Four screws clamp a servomotor's aluminium body between its two end castings and hold the joints against up to 20 N m of motor torque. Measured from the seat under the head, each passes 228 mm of aluminium, through 7 mm channels in the body, and then finds an M5 thread 14 mm deep; the head sits at the bottom of a well 9 mm wide and 48 mm deep. In service the aluminium runs up to 60 K warmer than at assembly and stretches the screws. Total need: 4,800 a year.

Heat sets the strength. Aluminium grows about 11 millionths per kelvin more than steel, so 60 K adds up to 11e-6 x 60 x 206,000 = 136 MPa to a screw that is already tight. Boron steel 23MnB4, hardened and tempered to class 10.9, has room for that.

At 4,800 a year the screw is cold headed and its thread rolled. The shank is 4.48 mm, the diameter from which an M5 thread rolls up to size, so one wire serves for both.

It is 240 mm long under the head, which puts 12 mm of thread into the aluminium, and the thread itself is 18 mm long. The head is 8.5 mm across to fit the 9 mm well. A 4 mm hexagon socket lets a long key reach it down there, where no spanner could. The surface is blackened.

CAD program (build123d, mm):

```python
"""Tie screw."""

from math import hypot
from build123d import *

LEAD_IN = 0.5
PITCH = {3: 0.5, 4: 0.7, 5: 0.8, 6: 1, 8: 1.25, 10: 1.5, 12: 1.75, 16: 2}
TIE_L = 240


def flat(points, plane=Plane.XY, radius=0):
    """A polygon on a plane, with rounded corners if a radius is given."""
    with BuildSketch(plane) as sketch:
        with BuildLine():
            Polyline(*points, close=True)
        make_face()
        if radius:
            fillet(sketch.vertices(), radius)
    return sketch.sketch


def half_section(points):
    """(radius, z) points as the sketch of a turned shape."""
    return flat(points, Plane.XZ)


def stepped(start, steps, edge=LEAD_IN, inside=False):
    """(radius, z) along a shaft or bore of (diameter, end) steps, with every proud edge chamfered."""
    way, points = -1 if inside else 1, []
    radii = [d / 2 for d, _ in steps]
    for k, (r, z0, z1) in enumerate(zip(radii, [start] + [z for _, z in steps], [z for _, z in steps])):
        first = edge if k == 0 else min(edge, max(way * (r - radii[k - 1]), 0))
        last = edge if k == len(steps) - 1 else min(edge, max(way * (r - radii[k + 1]), 0))
        points += [(r - way * first, z0), (r, z0 + first)] if first else [(r, z0)]
        points += [(r, z1 - last), (r - way * last, z1)] if last else [(r, z1)]
    return [p for p, q in zip(points, [None] + points) if q is None or hypot(p[0] - q[0], p[1] - q[1]) > 1e-6]


def on_axis(points):
    return [(0, points[0][1]), *points, (0, points[-1][1])]


TIE_D, TIE_THREAD, TIE_SOCKET = 5, 18, (4, 2.8)
TIE_SHANK = round(TIE_D - 0.65 * PITCH[TIE_D], 2)
TIE_HEAD = [(TIE_SHANK / 2, -0.3), (TIE_SHANK / 2 + 0.3, 0), (4.25, 0), (4.25, 4.5), (3.75, 5)]


def hexagon(across, z):
    with BuildSketch(Plane.XY.offset(z)) as sketch:
        RegularPolygon(across / 2, 6, major_radius=False)
    return sketch.sketch


with BuildPart() as part:
    revolve(half_section(on_axis([*stepped(-TIE_L, [(TIE_D, TIE_THREAD - TIE_L)], 0.5)[:2], (TIE_D / 2, TIE_THREAD - TIE_L), (TIE_SHANK / 2, TIE_THREAD - TIE_L), *TIE_HEAD])), Axis.Z)
    extrude(hexagon(TIE_SOCKET[0], TIE_HEAD[-1][1]), amount=-TIE_SOCKET[1], mode=Mode.SUBTRACT)

result = part.part
```
